- Closes one end of a lobe blower, carries two shaft bearings and forms the back of an oil sump.
- Datum: casing end face, midway between the shafts; Z outward, Y up.
- Shafts at X = ±62.5, 45 mm in diameter up to Z = 13.5. Bearings 72 mm outside and 27 mm wide start at Z = 14; a ring with four M6 screws on an 86 mm circle clamps each.
- Lip seals 45 x 62 x 7 sit between bearing and chamber. Chamber air at 0.98 bar must not load them.
- M10 rim screws at (±165.7, ±46), (±104.8, 104.8), (±24, 113); foot screws at X = ±59, ±87, Y = -112; feet seat at Z = 11.
- Two 8 mm dowels in the casing locate the plate and stand out 10 mm, at (128.9, -91.4) and (-128.9, 91.4).
- Oil cover joins at Z = 22 on an oval of 92 mm radius, with M8 screws at (±125.6, ±45.8), (±45, ±78) and dowels at (±140.5, 0).
- Radial load per bearing up to 3.6 kN.
- Yearly need: 600.

Bearing seats, seal seats and gasket face have to agree with each other, so this is one grey iron sand casting, with all three milled in one set-up.

From the chamber outward, each shaft passes a 45.2 mm throat, a vent room, the seal seat and the bearing seat. The throat leaves 0.1 mm round the shaft, an area of 14 mm². An 11 mm drilling from the rim vents the room. The drilling has 95 mm², but it meets the room's 3 mm high bay over only about 50 mm². That is still over three times the throat, so little pressure reaches the seal.

The bearing bosses are 102 mm across, which leaves 4 mm of iron between the M6 threads and the bore. They stop at Z = 40.8, so each outer ring stands 0.2 mm proud and is truly clamped.

The sump rim is 26 mm wide at the joint, with room for M8 threads. Two notches in it take a lever to free the cover from its gasket.

The part in CadQuery (millimetres):

```python
"""Gear head plate."""

from math import cos, radians, sin, tan
import cadquery as cq

MODULE, TEETH = 2.5, 50  # of the two equal gears that join the shafts, and so set their distance apart
CENTRES = MODULE * TEETH
PITCH_R = CENTRES / 2
AXIS_HEIGHT = 200
DRAFT, FILLET, ROUND, EDGE = 1.5, 3, 2, 0.5
RIM_R = 125
FLANGE, RIM_SCREW_R, RIM_SCREW_ANGLES, TOP_SCREW_X = 12, 113, (-24, 24, 68), 24
SEAT_Z, ROOT_Z, SPOT_D, DOWEL_ANGLE = 11, 8, 24, 54
LUG_WIDTH = 25
GEAR_LUG_X, GEAR_LUG_Y, GEAR_LUG_TOP = 55, (94, 118), 36
SUMP_INNER_R, SUMP_TOP, BOSS_D = 66, 22, 102
PRY_D, PRY_R, PRY_DEPTH = 16, 94, 4  # two notches in the sump's rim, to lever the cover off its gasket
THROAT_D, THROAT, VENT_ROOM_D, RELIEF_D = 45.2, 2.5, 56, 64  # the close throat passes less air than its vent
VENT_BAY_D = 50
VENT_BAY = 20
GEAR_VENT_ANGLE = -45
VENT_RIB, VENT_RIB_R = (90, 30, 10), 78  # covers the vent at the gear end
GEAR_VENT_Z = 8
GEAR_VENT = (11, 84)
BEARING_OD = 72
DOUBLE_ROW_WIDTH = 27  # clamped inside and out, it holds a rotor lengthwise within 0.04
GEAR_BEARING_Z = 14
CLAMP_Z = GEAR_BEARING_Z + DOUBLE_ROW_WIDTH
BOSS_TOP = CLAMP_Z - 0.2  # the outer rings stand proud, so the clamp plates squeeze them
CLAMP_PCD = 86
SEAL_Z = 5.5
SEAL_SEAT = 7.3
SEAT_LEAD = 0.6
INNER_SEAL = (45, 62)
SUMP_R = 92
COVER_SCREW_R = 78
COVER_SCREW_ANGLE = 36
COVER_SCREW_X = 45
FOOT_X = 73
FOOT_HEIGHT = 102
FOOT_SCREW_Y = 112
FOOT_SCREW_PITCH = 28
RIM_SCREW = (10, 25)
COVER_THREAD = (8, 13.5)
CLAMP_THREAD = (6, 11)
PITCH, CLEARANCE = {6: 1, 8: 1.25, 10: 1.5}, {6: 6.6, 8: 9, 10: 11}
DOWEL_D = 8
DOWEL_SLIP_D = 8.03
DOWEL_DEPTH = 12


def round_ends(r, *angles):
    """Points at these angles on both round ends of an oval."""
    return [(side * (PITCH_R + r * cos(radians(a))), r * sin(radians(a))) for side in (1, -1) for a in angles]


SHAFTS = [(PITCH_R, 0), (-PITCH_R, 0)]
RIM_HOLES = round_ends(RIM_SCREW_R, *RIM_SCREW_ANGLES) + [(x * TOP_SCREW_X, RIM_SCREW_R) for x in (-1, 1)]
RIM_DOWELS = round_ends(RIM_SCREW_R, DOWEL_ANGLE, -DOWEL_ANGLE)[1:3]
FOOT_HOLES = [(x + way * FOOT_SCREW_PITCH / 2, -FOOT_SCREW_Y) for x in (-FOOT_X, FOOT_X) for way in (-1, 1)]
COVER_HOLES = round_ends(COVER_SCREW_R, -COVER_SCREW_ANGLE, COVER_SCREW_ANGLE)
COVER_HOLES += [(x * COVER_SCREW_X, y * COVER_SCREW_R) for y in (1, -1) for x in (-1, 1)]
COVER_DOWELS = round_ends(COVER_SCREW_R, 0)
PRY_NOTCHES = round_ends(PRY_R, COVER_SCREW_ANGLE, -COVER_SCREW_ANGLE)[::3]
CLAMP_PATTERN = [(CLAMP_PCD / 2 * cos(radians(a)), CLAMP_PCD / 2 * sin(radians(a))) for a in range(45, 360, 90)]
CLAMP_HOLES = [(x + u, v) for x, _ in SHAFTS for u, v in CLAMP_PATTERN]


def level(z):
    return cq.Workplane("XY", origin=(0, 0, z))


def oval(r, z):
    return level(z).slot2D(CENTRES + 2 * r, 2 * r)


def tap_drill(d, depth):
    """Diameter and depth of the drilled hole under a thread."""
    return round(d - PITCH[d], 1), depth + 2 * PITCH[d]


def tapped(body, points, z, d, depth):
    core, deep = tap_drill(d, depth)
    return body.copyWorkplane(level(z)).pushPoints(points).cboreHole(core, d, depth, deep)


def spokes(angle, r):
    """A place at each shaft, r out along this angle on its round end."""
    return [
        cq.Location((x, 0, 0), (0, 0, 1), a) * cq.Location((r, 0, 0))
        for x, a in ((PITCH_R, angle), (-PITCH_R, 180 - angle))
    ]


def shaft_bore():
    """Steps from the air chamber outward: throat, vent room, seal seat, lubricant room, bearing seat."""
    seal_r, seal_top = INNER_SEAL[1] / 2, SEAL_Z + SEAL_SEAT
    return (
        cq.Workplane("XZ")
        .polyline([
            (0, 0),
            (THROAT_D / 2, 0),
            (THROAT_D / 2, THROAT),
            (VENT_ROOM_D / 2, THROAT),
            (VENT_ROOM_D / 2, SEAL_Z),
            (seal_r, SEAL_Z),
            (seal_r, seal_top - SEAT_LEAD / tan(radians(30))),
            (seal_r + SEAT_LEAD, seal_top),
            (RELIEF_D / 2, seal_top),
            (RELIEF_D / 2, GEAR_BEARING_Z),
            (BEARING_OD / 2, GEAR_BEARING_Z),
            (BEARING_OD / 2, BOSS_TOP - EDGE),
            (BEARING_OD / 2 + EDGE, BOSS_TOP),
            (0, BOSS_TOP),
        ])
        .close()
        .revolve(360, (0, 0, 0), (0, 1, 0))
    )


def flange():
    return oval(RIM_R, 0).extrude(FLANGE, taper=DRAFT).faces(">Z").edges().fillet(ROUND)


def lug(width, y0, y1, top):
    """A drafted block from y0 to y1."""
    lean = (top - ROOT_Z) * tan(radians(DRAFT))
    return (
        cq.Workplane("XY", origin=(0, (y0 + y1) / 2, ROOT_Z))
        .rect(width, y1 - y0)
        .workplane(offset=top - ROOT_Z)
        .rect(width - 2 * lean, y1 - y0 - 2 * lean)
        .loft(ruled=True)
        .edges("not <Z")
        .fillet(ROUND)
    )


def gear_plate_casting():
    """Flange with the sump's rim, two bearing bosses, and two lugs that stand over the gear cover."""
    block = lug(LUG_WIDTH, COVER_SCREW_R, GEAR_LUG_Y[1], GEAR_LUG_TOP)
    walls = (
        oval(SUMP_R, ROOT_Z)
        .extrude(SUMP_TOP - ROOT_Z, taper=DRAFT)
        .union(block.translate((GEAR_LUG_X, 0, 0)))
        .union(block.translate((-GEAR_LUG_X, 0, 0)))
        .cut(level(SUMP_TOP).rect(2 * CENTRES, 2 * GEAR_LUG_Y[0]).extrude(GEAR_LUG_TOP, taper=-DRAFT))
        .cut(oval(SUMP_INNER_R, SUMP_TOP).extrude(-SUMP_TOP, taper=2 * DRAFT))
        .union(level(ROOT_Z).pushPoints(SHAFTS).circle(BOSS_D / 2).extrude(BOSS_TOP - ROOT_Z, taper=DRAFT))
    )
    # the feet of the walls, inside the flange's own rounded edge
    reach = RIM_R - 5
    feet = cq.selectors.BoxSelector(
        (-PITCH_R - reach, -reach, FLANGE - 0.1), (PITCH_R + reach, reach, FLANGE + 0.1), boundingbox=True
    )
    ribs = (
        level(ROOT_Z)
        .pushPoints(spokes(GEAR_VENT_ANGLE, VENT_RIB_R))
        .rect(*VENT_RIB[:2])
        .extrude(VENT_RIB[2], taper=45)
    )
    return flange().union(walls).edges(feet).fillet(FILLET).union(ribs)


def vent_drill(d, depth):
    """A drill with its pointed tip, lying along X from the rim toward the shaft."""
    end = RIM_R - depth
    return (
        cq.Workplane("XZ", origin=(0, 0, GEAR_VENT_Z))
        .polyline([(end - 0.3 * d, 0), (end, -d / 2), (RIM_R, -d / 2), (RIM_R, 0)])
        .close()
        .revolve(360, (0, 0, 0), (1, 0, 0))
    )


plate = gear_plate_casting()
bore = shaft_bore()
for x, y in SHAFTS:
    plate = plate.cut(bore.translate((x, y, 0)))
plate = plate.cut(
    level(THROAT)
    .pushPoints(spokes(GEAR_VENT_ANGLE, VENT_BAY / 2))
    .slot2D(VENT_BAY + VENT_BAY_D, VENT_BAY_D)
    .extrude(SEAL_Z - THROAT)
)
plate = plate.cut(
    cq.Workplane("XY", origin=(0, -AXIS_HEIGHT, SEAT_Z))
    .box(CENTRES + 2 * RIM_R, 2 * (FOOT_HEIGHT + EDGE), FLANGE, centered=(True, True, False))
)
plate = plate.cut(level(SEAT_Z).pushPoints(RIM_HOLES).circle(SPOT_D / 2).extrude(FLANGE))
plate = (
    plate.copyWorkplane(level(FLANGE))
    .pushPoints(RIM_HOLES + FOOT_HOLES)
    .hole(CLEARANCE[RIM_SCREW[0]])
    .copyWorkplane(level(FLANGE))
    .pushPoints(RIM_DOWELS)
    .hole(DOWEL_SLIP_D)
)

plate = tapped(plate, COVER_HOLES, SUMP_TOP, *COVER_THREAD)
plate = plate.copyWorkplane(level(SUMP_TOP)).pushPoints(COVER_DOWELS).hole(DOWEL_D, DOWEL_DEPTH)
plate = tapped(plate, CLAMP_HOLES, BOSS_TOP, *CLAMP_THREAD)
plate = plate.copyWorkplane(level(SUMP_TOP)).pushPoints(PRY_NOTCHES).hole(PRY_D, PRY_DEPTH)
drill = vent_drill(*GEAR_VENT).val()
for place in spokes(GEAR_VENT_ANGLE, 0):
    plate = plate.cut(cq.Workplane(obj=drill.moved(place)))

result = plate
```
